Background: a round four-way key for a toy controller, pressed by the thumb at its front, rear, left or right. All heights are above the circuit board.

- Four tactile switches stand 5.8 mm from the key's axis, 90 degrees apart. Their plungers are 5.0 mm high, click after 0.25 mm and take 1.6 N.
- The board is bare on the axis.
- The shell above has a 14.7 mm hole. Its underside, 9.7 mm up, is the seat that keeps the key in; the room below it is free.
- The shell's outer ring ends 13.3 mm up.
- A rib under the seat, 1 mm wide and centred 8 mm from the axis, is there to stop rotation. It is in line with the rear switch and reaches down to 8.3 mm.
- Pushing the middle must not click two opposite switches.
- Directions must be readable without print that wears off.

One press must give one click, so the pad rocks rather than sinks. It stands on four feet, one on each plunger. A central pivot hangs down to 0.15 mm above the board. A push in the middle lands on the board after 0.15 mm, before the switches' 0.25 mm is used up. A push at the edge tilts the pad about 2.5 degrees and clicks one switch.

I mould it in ABS as a hollow cap, 14.1 mm across with 1.6 mm walls, in a plain two-plate mould. A 16.4 mm flange traps it under the shell. The flange rests 0.7 mm below its seat, which leaves it free to rock. A 1.4 mm notch takes the shell's 1 mm rib and limits twist to about 1.4 degrees.

The top stands 1 mm above the ring, so the thumb finds it. Arrows and bars are sunk 0.35 mm into it, and wedge-shaped grooves of the same depth part the four directions. The marks come from the mould and can't rub off.

CAD program (build123d, mm):

```python
"""Pad. z = 0 is the flange's underside, 8 mm above the board, and +y points to the rear.
PAD_TOP, PAD_Z, BOARD_Z, BOARD_TOP and KEY_Z are heights above the controller's foot."""

import math
from build123d import *

PAD_D = 14.1
PAD_TOP = 33.9
PAD_Z, PAD_PIVOT_D = 27.6, 3.0
PAD_FLANGE_D = 16.4
PAD_REACH = 5.8
PAD_MARK = 0.35
FLANGE_T = 1.0
TACT_TOP = 5.0
BOARD_Z = 18.0
BOARD_T = 1.6
BOARD_TOP = BOARD_Z + BOARD_T
KEY_Z = BOARD_TOP + TACT_TOP


def tan(degrees):
    return math.tan(math.radians(degrees))


def polar(r, degrees, z=0.0, side=0.0):
    """The point r along that direction and side to the left of it."""
    return Vector(r, side, z).rotate(Axis.Z, degrees)


def slab(xs, ys, z0, z1, draft=0.0):
    """A block between xs and ys at z0, narrowing by the draft toward z1."""
    (x0, x1), (y0, y1), k = sorted(xs), sorted(ys), abs(z1 - z0) * tan(draft)
    if not draft:
        return Solid.make_box(x1 - x0, y1 - y0, abs(z1 - z0), Plane((x0, y0, min(z0, z1))))
    rings = [Wire.make_polygon([(x0 + e, y0 + e, z), (x1 - e, y0 + e, z), (x1 - e, y1 - e, z), (x0 + e, y1 - e, z)]) for e, z in ((0, z0), (k, z1))]
    return Solid.make_loft(rings, ruled=True)


def span(width, middle=0.0):
    return middle - width / 2, middle + width / 2


def profile(points, place):
    """A face through points; a point given as [u, v] is the middle of an arc."""
    edges, last, middle = [], place(*points[0]), None
    for point in [*points[1:], points[0]]:
        if isinstance(point, list):
            middle = place(*point)
            continue
        edges.append(Edge.make_line(last, place(*point)) if middle is None else Edge.make_three_point_arc(last, middle, place(*point)))
        last, middle = place(*point), None
    return Face(Wire(edges))


def turned(points, at=(0, 0)):
    """The profile (r, z) revolved about the upright through at."""
    return Solid.revolve(profile(points, lambda r, z: Vector(at[0] - r, at[1], z)), 360, Axis((at[0], at[1], 0), (0, 0, 1)))


top, r, key, board = PAD_TOP - PAD_Z, PAD_D / 2, KEY_Z - PAD_Z, BOARD_TOP - PAD_Z + 0.15
with BuildPart() as pad:
    add(turned([(r - 1.6, 0), (PAD_FLANGE_D / 2, 0), (PAD_FLANGE_D / 2, FLANGE_T), (r + 0.05, FLANGE_T), (r - 0.05, top - 0.3), (r - 0.3, top), (0, top), (0, top - 1.6), (r - 1.7, top - 1.6)]))
    # four feet on the switches, a pivot that meets the board before two opposite ones can click, and a notch against turning
    add([turned([(0, key), (0.5, key), (0.9, key + 0.4), (1.1, top - 1), (0, top - 1)], tuple(polar(PAD_REACH, a))[:2]) for a in range(0, 360, 90)])
    add(turned([(0, board), (0.4, board), (PAD_PIVOT_D / 2 - 0.2, board + 0.3), (PAD_PIVOT_D / 2, top - 1), (0, top - 1)]))
    add(slab(span(1.4), (r + 0.2, r + 3), -1, 2), mode=Mode.SUBTRACT)
    with BuildSketch(Plane.XY.offset(top)):
        with PolarLocations(0, 4):
            Polygon((2.3, -1.5), (3.0, -1.5), (3.0, 1.5), (2.3, 1.5), align=None)
            Polygon((3.8, -1.5), (4.5, -1.5), (5.8, 0), (4.5, 1.5), (3.8, 1.5), align=None)
        with PolarLocations(0, 4, 45):
            Polygon((1.5, 0), (r + 1, -1.5), (r + 1, 1.5), align=None)
    extrude(amount=-PAD_MARK, mode=Mode.SUBTRACT)

result = pad.part
```
